Each wing of a cargo drone needs a wall that closes the box ahead of its control flap, ties upper and lower skin together and holds the flap's three hinge brackets; the same part should serve left and right, 80 a year. Measured along the wall from the innermost hinge line end, it runs from -5 to 515 mm between skins that are about 19 mm apart at the inner end and 28 mm at the outer, the brackets have necks 2 mm thick and 8 mm high at 30, 262 and 495 mm on a line that starts 267 mm above the ground, about 10 mm above the lower skin, and rises 2.4° outward, with heads that bear on the wall's front face, and four 2 mm ribs meet it at 94, 211, 335 and 458 mm with 8 mm high tabs at mid-height, 8.5° off square. The flap's pushrod acts at 122 mm with up to 117 N fore and aft.

The pushrod force is shared by the two brackets on either side of it. The inner one takes the most: 117 x 140/232 = 71 N. A bracket's head presses on the front face when the flap pulls aft, so the wall needs bearing area more than bending strength, and the skins hold both its long edges. When the flap pushes forward, only glue holds the bracket: 71 N on the neck's 2 x (2 + 8) x 2 = 40 mm² is 1.8 N/mm², and plywood shears between its plies at 2 to 3 N/mm². That is too close for a hinge, so each neck gets a 2 mm fillet of thickened epoxy all round on the wall's rear face, before the wall goes into the wing.

I cut it from 2 mm plywood by laser. The long edges follow the skins with a 0.1 mm glue line. A flat plate can be turned round for the other wing.

The bracket slots are 2.2 x 8.2 mm and tilted 2.4°, so the three hinge eyes line up without adjustment. The rib slots are wider, 2.7 mm: a 2 mm tab that crosses a 2 mm plate at 8.5° needs 2.3 mm before any clearance. There are no lightening holes, since the wall is so low.

The model, in CadQuery:

```python
"""Rear web, drawn lying flat: x runs along the wall from the hinge line's inner end, y is the height above the ground, and z = 0 is the middle of the plate.

The stations, ribs and hinge are in the drone's own axes: x to its left, y aft from the nose, z up from the ground.
"""

import math
import cadquery as cq

HALF_SPAN = 1495
STATIONS = [  # x; leading edge y, z; trailing edge y, z; height above and below the chord in per cent; nose exponent
    (0, -34, 288, 1400, 237, 8.1, 7.4, 0.60),
    (80, 26, 285, 1394, 237, 8.3, 7.6, 0.58),
    (160, 135, 283, 1372, 238, 8.3, 7.5, 0.55),
    (260, 291, 281, 1326, 240, 8.1, 7.2, 0.52),
    (360, 446, 278, 1280, 242, 7.7, 6.6, 0.50),
    (460, 557, 276, 1243, 244, 7.3, 5.9, 0.50),
    (580, 640, 275, 1219, 247, 7.1, 5.3, 0.50),
    (740, 737, 275, 1254, 253, 6.8, 4.8, 0.50),
    (920, 844, 275, 1320, 263, 6.5, 4.5, 0.50),
    (1120, 962, 275, 1382, 274, 6.3, 4.5, 0.50),
    (1320, 1079, 276, 1437, 286, 6.1, 4.5, 0.50),
    (1420, 1136, 278, 1470, 293, 5.9, 4.5, 0.50),
    (1495, 1180, 288, 1505, 301, 5.6, 4.5, 0.50)]
TIP_RAKE, TIP_BLEND, TAIL_POWER, NOSE_BLEND = 250, 36, 1.1, 0.04
BULGE, BULGE_WIDTH = 17, 240  # the belly swells under the cargo
BOND = 0.1
PLY = 2
RIBS = {  # x: lightening holes, from and to in y
    596: [(690, 775), (785, 872), (962, 1050), (1060, 1135)],
    782: [(795, 872), (1028, 1100), (1110, 1175)],
    920: [(862, 880), (945, 1034), (1080, 1150), (1160, 1222)],
    1020: [(930, 1000), (1010, 1072), (1118, 1222)],
    1136: [(998, 1086), (1162, 1245)],
    1258: [(1070, 1162), (1209, 1266)],
    1380: [(1150, 1208), (1254, 1288)]}
RIB_XS = list(RIBS)
WEB_TAB = 8
ELEVON_X = 924
HINGE_ROOT, HINGE_SWEEP, HINGE_RISE = (ELEVON_X, 1256, 267), 8.5, 2.4
WEB_AHEAD, WEB_LENGTH = 20.5, 515
BRACKETS = (30, 262, 495)
BRACKET_T = 2
BRACKET_NECK = 8
ROWS = [(-r[0], *r[1:]) for r in STATIONS[:0:-1]] + STATIONS


def bends(column):
    """Second derivatives of the fair curve through one column of the stations."""
    x, v, out = [r[0] for r in ROWS], [r[column] for r in ROWS], [0.0] * len(ROWS)
    for _ in range(60):
        for k in range(1, len(x) - 1):
            a, b = x[k] - x[k - 1], x[k + 1] - x[k]
            out[k] = (6 * ((v[k + 1] - v[k]) / b - (v[k] - v[k - 1]) / a) - a * out[k - 1] - b * out[k + 1]) / (2 * (a + b))
    return out


BENDS = {column: bends(column) for column in range(1, 8)}


def station(x):
    """The station at any x, with the tip's rake."""
    k = min(max(sum(r[0] <= x for r in ROWS) - 1, 0), len(ROWS) - 2)
    h = ROWS[k + 1][0] - ROWS[k][0]
    b = (x - ROWS[k][0]) / h
    a = 1 - b
    row = [a * ROWS[k][c] + b * ROWS[k + 1][c] + ((a ** 3 - a) * BENDS[c][k] + (b ** 3 - b) * BENDS[c][k + 1]) * h * h / 6 for c in range(1, 8)]
    row[0] += TIP_RAKE * math.exp((abs(x) - HALF_SPAN) / TIP_BLEND)
    return row


def fullness(s, nose=0.5):
    """An aerofoil's share of its greatest height, at the share s of its chord."""
    crest = nose / (nose + TAIL_POWER)
    return (s / crest) ** nose * (max(1 - s, 0) / (1 - crest)) ** TAIL_POWER


def mould_line(x, t, side):
    """y and z on the upper (1) or lower (-1) side; t runs from the leading edge, and its square is the share of the chord."""
    y0, z0, y1, z1, above, below, nose = station(x)
    below += (above - below) * math.exp(-t * t / NOSE_BLEND)  # one nose radius for both sides
    rise = (above if side > 0 else below) / 100 * (y1 - y0) * fullness(t * t, nose)
    rise += (side < 0) * BULGE * math.sin(math.pi * t * t) ** 4 * math.exp(-(x / BULGE_WIDTH) ** 2)
    return y0 + t * t * (y1 - y0), z0 + t * t * (z1 - z0) + side * (rise + BOND / 2)


def share(x, y):
    y0, _, y1, *_ = station(x)
    return math.sqrt((y - y0) / (y1 - y0))


def height(x, y, side):
    return mould_line(x, share(x, y), side)[1]


def middle(x, y):
    """Half way between the skins."""
    return round((height(x, y, 1) + height(x, y, -1)) / 2)


def steps(a, b, count):
    return [a + (b - a) * k / count for k in range(count + 1)]


def upright(x, y, angle):
    """The middle plane of a plate that stands through x, y; its own x runs at that angle, its own y is the height."""
    along = cq.Vector(math.cos(math.radians(angle)), math.sin(math.radians(angle)), 0)
    return cq.Plane(origin=(x, y, 0), xDir=along, normal=along.cross(cq.Vector(0, 0, 1)))


def reach(plane, u, side, thickness=PLY):
    """How high or low a plate may stand at u, with its glue line."""
    faces = [plane.toWorldCoords((u, 0, w)) for w in (-thickness / 2, thickness / 2)]
    return side * (min(side * height(p.x, p.y, side) for p in faces) - BOND)


def arcs(outline, points):
    """Arcs through each three points; a line where they are straight."""
    for a, b, c in zip(points[::2], points[1::2], points[2::2]):
        start = cq.Vector(*a)
        bow = (cq.Vector(*b) - start).cross((cq.Vector(*c) - start).normalized()).Length
        outline = outline.threePointArc(b, c) if bow > 0.02 else outline.lineTo(*c)
    return outline


def panel(plane, u0, u1, thickness=PLY):
    """The outline of a plate between the two skins."""
    us = [u0 + (u1 - u0) * (1 - math.cos(a)) / 2 for a in steps(0, math.pi, 24)]
    below = [(u, reach(plane, u, -1, thickness)) for u in us]
    above = [(u, reach(plane, u, 1, thickness)) for u in us]
    outline = arcs(cq.Workplane("XY").moveTo(*below[0]), below)
    return arcs(outline.lineTo(*above[-1]), above[::-1]).close()


HINGE = (cq.Location(HINGE_ROOT)
         * cq.Location((0, 0, 0), (0, 0, 1), HINGE_SWEEP)
         * cq.Location((0, 0, 0), (0, 1, 0), -HINGE_RISE))


def on_hinge(x, y):
    """A point of the hinge's own plane, in the drone's axes."""
    return (HINGE * cq.Location((x, y, 0))).toTuple()[0]


WEB = upright(*on_hinge(0, -WEB_AHEAD)[:2], HINGE_SWEEP)


def web_at(x):
    """The y of the rear web's front face."""
    return WEB.origin.y + (x - WEB.origin.x) * math.tan(math.radians(HINGE_SWEEP)) - PLY / 2 / math.cos(math.radians(HINGE_SWEEP))


result = panel(WEB, -5, WEB_LENGTH).extrude(PLY / 2, both=True)

# bracket slots, square to the hinge line
for u in BRACKETS:
    p = WEB.toLocalCoords(cq.Vector(*on_hinge(u, 0)))
    result = result.cut(
        cq.Workplane("XY")
        .box(BRACKET_T + 2 * BOND, BRACKET_NECK + 2 * BOND, 2 * PLY)
        .rotate((0, 0, 0), (0, 0, 1), HINGE_RISE)
        .translate((p.x, p.y, 0))
    )

# slots for the ribs' tabs
result = result.cut(
    cq.Workplane("XY")
    .pushPoints([((x - WEB.origin.x) / math.cos(math.radians(HINGE_SWEEP)), middle(x, web_at(x))) for x in RIB_XS if x > ELEVON_X])
    .box(PLY + 0.7, WEB_TAB + 2 * BOND, 2 * PLY)
)
```
